This is the lower half of a drone's nose, which houses control boards and carries cameras beneath.

Datum: middle line, above the equipment tray's centre, at the joint with the upper half; y forward, z up.
- Frame: a flat face leaning back 10.5°, with four M4 threads at x = ±45 and ±128, y = -68, z = -10. It ends at z = -20; below that nothing backs the tub.
- Upper half: screwed on from below at (±174, 45) and (±167.5, -57). It brings a 0.65 kg radar.
- Equipment tray: 242 × 99 mm, pressed up against the floor at z = -82, with M3 threads at (±112, ±14). With all it carries it weighs about 0.6 kg; its boards stand up into the nose. Two 5 mm holes in it drain the nose.
- Aerials: M6 studs through the floor at (±112, -32).
- Front: an opening at least 200 mm wide and 55 mm deep for hands and tools, closed by a separate cover.
- An arm harness leaves each side at the joint, near y = -17.
- Sun, rain, mist; 30,000 a year.

The tub is both cover and bracket: tray, upper half and radar all hang on four screws in its back. ASA stands the sun, and a 2.5 mm moulded shell with rounded edges is stiff for its weight.

The back wall leans 10.5° to lie flat on the frame, and its screws spread over 256 mm to resist twisting. Their holes are drilled, as they lie across the mould's opening.

Bare, this wall would be too soft. With both shells about 2 kg hangs 70 mm ahead of it, which makes 1.4 N·m, and the frame backs it only 10 mm below the screws. Bending alone over the 55 mm from there to the floor's rounded edge, it would let the nose droop nearly 5° at rest, and the side walls take only part of that. So a rib stands on each side of each outer screw, 15 mm deep and on average 1.5 mm thick, from 5 mm under the joint down into floor and side. With some 40 mm of wall at each of these screws, the four ribs have a second moment of about 6500 mm⁴, against 400 for the bare wall. At ASA's 2200 MPa the droop is then 1400 × 55 / (2200 × 6500) = 0.005 rad, about 0.3°. The ribs taper only 0.25° a side, which keeps their feet to 1.8 mm and the sink marks small; the mould is polished there along its opening.

A 212 × 84 mm window in the floor lets the boards through. The tray overlaps its edge by 15 mm at the sides and at least 7 mm front and rear, so it closes the window and stiffens the floor.

The front is cut away 232 mm wide and 66 mm deep, which gives access to the plugs without taking the nose off. A bulge on each side makes room for an arm's harness, with a notch at the joint where it leaves. Four lugs outside the joint take the screws from below. The rear two stand so far out that each, though 9.5 mm wide, would join the wall over only about 4 mm, too little to hold the upper half with its radar. A web 9 mm wide and 3 mm thick ties each of them to the wall.

The model, in FreeCAD:

```python
"""Nose tub, in the whole drone's coordinates: the brief's datum lies at (0, 402, 497)."""

import FreeCAD as App
import Part
from FreeCAD import Vector
from math import radians, tan

X, Y, Z = Vector(1, 0, 0), Vector(0, 1, 0), Vector(0, 0, 1)
SIDES = (1, -1)
ARM_LENGTH = 763  # from the fold to the rotor axis
POD_AT = Vector(842, 722, 520)  # front right-hand pod
ARM_SWEEP = 33  # from the x axis
ARM_RISE = 0.8
FOLD_SKEW = 12  # of the hinge pins, about the tube: front arms fold down
FOLD_PIN = (0, -18)  # in the arm: x along the tube, y toward the latch


def symmetric(half):
    """An outline from its half at positive x."""
    return half + [(-x, y) for x, y in reversed(half)]


def four(x, y):
    return [(x, y), (-x, y), (-x, -y), (x, -y)]


def outline(x0, x1, y0, y1, z, r=0):
    """A level rectangular wire, its corners rounded to r."""
    if not r:
        return Part.makePolygon([Vector(x0, y0, z), Vector(x1, y0, z), Vector(x1, y1, z),
                                 Vector(x0, y1, z), Vector(x0, y0, z)])
    centres = [(x1 - r, y1 - r), (x0 + r, y1 - r), (x0 + r, y0 + r), (x1 - r, y0 + r)]
    arcs = [Part.makeCircle(r, Vector(x, y, z), Z, 90 * i, 90 * i + 90) for i, (x, y) in enumerate(centres)]
    edges = []
    for a, b in zip(arcs, arcs[1:] + arcs[:1]):
        edges += [a, Part.makeLine(a.valueAt(a.LastParameter), b.valueAt(b.FirstParameter))]
    return Part.Wire(edges)


def block(x0, x1, y0, y1, z0, z1, taper=0, r=0):
    """A block that narrows by taper degrees from z0 to z1."""
    x0, x1 = sorted((x0, x1))
    t = abs(z1 - z0) * tan(radians(taper))
    foot = outline(x0, x1, y0, y1, z0, r)
    top = outline(x0 + t, x1 - t, y0 + t, y1 - t, z1, r - t if r else 0)
    return Part.makeLoft([foot, top], True, True)


def hole(at, d, depth, way=-Z):
    return Part.makeCylinder(d / 2, depth, at, way)


def facets(corners, axis, lean=0):
    """The planes (point, normal) through the sides of a convex outline, facing out, and leaning in along the axis."""
    middle = sum(corners, Vector()) * (1 / len(corners))
    planes = []
    for a, b in zip(corners, corners[1:] + corners[:1]):
        out = (b - a).cross(axis)
        out.normalize()
        if out.dot(a - middle) < 0:
            out = out * -1
        normal = out + axis * tan(radians(lean))
        normal.normalize()
        planes.append((a, normal))
    return planes


def beyond(plane, distance=0):
    """All the room in front of a plane that is moved along its normal."""
    at, normal = plane
    room = Part.makeBox(6000, 6000, 6000, Vector(-3000, -3000, 0))
    room.Placement = App.Placement(at + normal * distance, App.Rotation(Z, normal))
    return room


def faceted(planes, r, inset=0):
    """The body behind all the planes, its edges rounded to r; with an inset, the room behind a wall of that thickness."""
    body = Part.makeBox(2000, 2000, 2000, Vector(-1000, -1000, -1000))
    for plane in planes:
        body = body.cut(beyond(plane, -r))
    return body.Solids[0].makeOffsetShape(r - inset, 1e-4)


# The front end member of the frame: midway between its hinge pins, y square to both and away from the tank
ARM = App.Placement(POD_AT, App.Rotation(Z, ARM_SWEEP) * App.Rotation(Y, -ARM_RISE) * App.Rotation(X, FOLD_SKEW))
HINGE = ARM.multVec(Vector(FOLD_PIN[0] - ARM_LENGTH, FOLD_PIN[1], 0))
PIN = ARM.Rotation.multVec(Z)
MEMBER = App.Placement(Vector(0, HINGE.y, HINGE.z), App.Rotation(Z, Vector(0, PIN.y, PIN.z)))

CLEAR = {3: 3.4, 4: 4.5, 6: 6.6}
TAPPING_CLEAR = 3.9
FLANGE_Y = 38
NOSE_SCREWS = [(x, -26) for x in (-128, -45, 45, 128)]
SHELL_WALL, SHELL_R = 2.5, 9
NOSE_SEAM = 497
NOSE_FLOOR = 415
NOSE_FRONT = 467
NOSE_BACK = (MEMBER.multVec(Vector(0, FLANGE_Y, 0)), MEMBER.Rotation.multVec(Vector(0, -1, 0)))
NOSE_PLAN = symmetric([(165, 300), (160, 432), (141, NOSE_FRONT)])
COWL_PLAN = [(120, 384), (193, 384), (191, 432), (150, 458), (120, 458)]
NOSE_EARS = [(side * 174, 447) for side in SIDES] + [(side * 167.5, 345) for side in SIDES]
EAR_SEAT = 3
NOSE_DRAFT = 0.7
TRAY_SCREWS = [(x, 402 + y) for x, y in four(112, 14)]
AERIALS_AT = [(side * 112, 370) for side in SIDES]


def shell(lumps, seam):
    """A moulded half below its seam: the lumps, less the room inside them."""
    half = faceted(lumps[0], SHELL_R)
    for planes in lumps[1:]:
        half = half.fuse(faceted(planes, SHELL_R))
    for planes in lumps:
        half = half.cut(faceted(planes, SHELL_R, SHELL_WALL))
    return half.cut(beyond((Vector(0, 0, seam), Z))).removeSplitter()


def ear(x, y):
    """A screw lug outside the seam."""
    top = 9.5 / 2 - EAR_SEAT * tan(radians(2))
    lug = Part.makeCone(top, 9.5 / 2, EAR_SEAT, Vector(x, y, NOSE_SEAM - EAR_SEAT), Z)
    lug.rotate(Vector(x, y, 0), Z, 225 if x > 0 else 315)  # the cone's seam line is buried in the wall
    return lug


def cowls():
    """The two bulges from which the front arms' harnesses leave."""
    ends = [(Vector(0, 0, NOSE_SEAM + 34), Z), (Vector(0, 0, NOSE_SEAM - 30), -Z)]
    return [facets([Vector(hand * x, y, NOSE_SEAM) for x, y in COWL_PLAN], Z, -3) + ends for hand in SIDES]


def nose_windows(front, cowl):
    windows = [block(-116, 116, NOSE_FRONT - 8, NOSE_FRONT + 8, NOSE_SEAM, NOSE_SEAM - front, 3)]
    for hand in SIDES:
        windows.append(block(hand * 164, hand * 187, 378, 391, NOSE_SEAM, NOSE_SEAM - cowl, 2))
    return windows


def make_nose_tub():
    main = facets([Vector(x, y, NOSE_SEAM) for x, y in NOSE_PLAN], Z, -NOSE_DRAFT) + [NOSE_BACK]
    section = symmetric([(130, NOSE_FLOOR), (180, 485), (180, 530)])
    main += facets([Vector(x, 0, z) for x, z in section], Y)

    tub = shell([main, *cowls()], NOSE_SEAM)
    for window in nose_windows(66, 6):
        tub = tub.cut(window)

    for side in SIDES:  # webs tie the rear lugs to the wall, which they barely touch
        tub = tub.fuse(block(side * 162, side * 167.5, 340.5, 349.5, NOSE_SEAM, NOSE_SEAM - EAR_SEAT, 2))
    for x, y in NOSE_EARS:
        tub = tub.fuse(ear(x, y))
        tub = tub.cut(hole(Vector(x, y, NOSE_SEAM), TAPPING_CLEAR, EAR_SEAT))
    tub = tub.removeSplitter()

    tub = tub.cut(block(-106, 106, 360, 444, NOSE_FLOOR + 3, NOSE_FLOOR - 1, 3, 4))  # the tray closes this
    for x, y in TRAY_SCREWS:
        tub = tub.cut(hole(Vector(x, y, NOSE_FLOOR + 3), CLEAR[3], 4))
    for x, y in AERIALS_AT:
        tub = tub.cut(hole(Vector(x, y, NOSE_FLOOR + 3), CLEAR[6], 4))

    rib_room = faceted(main, SHELL_R, 1).common(beyond(NOSE_BACK, -SHELL_WALL - 15))
    for x in (-135, -121, 121, 135):  # ribs beside the outer screws keep the nose from drooping
        rib = block(x - 0.9, x + 0.9, 325, 370, NOSE_FLOOR, NOSE_SEAM - 5, 0.25)
        tub = tub.fuse(rib.common(rib_room))
    tub = tub.removeSplitter()

    for x, z in NOSE_SCREWS:
        tub = tub.cut(hole(MEMBER.multVec(Vector(x, FLANGE_Y, z)), CLEAR[4], 4, NOSE_BACK[1] * -1))
    return tub.removeSplitter()


result = make_nose_tub()
Part.show(result)
```
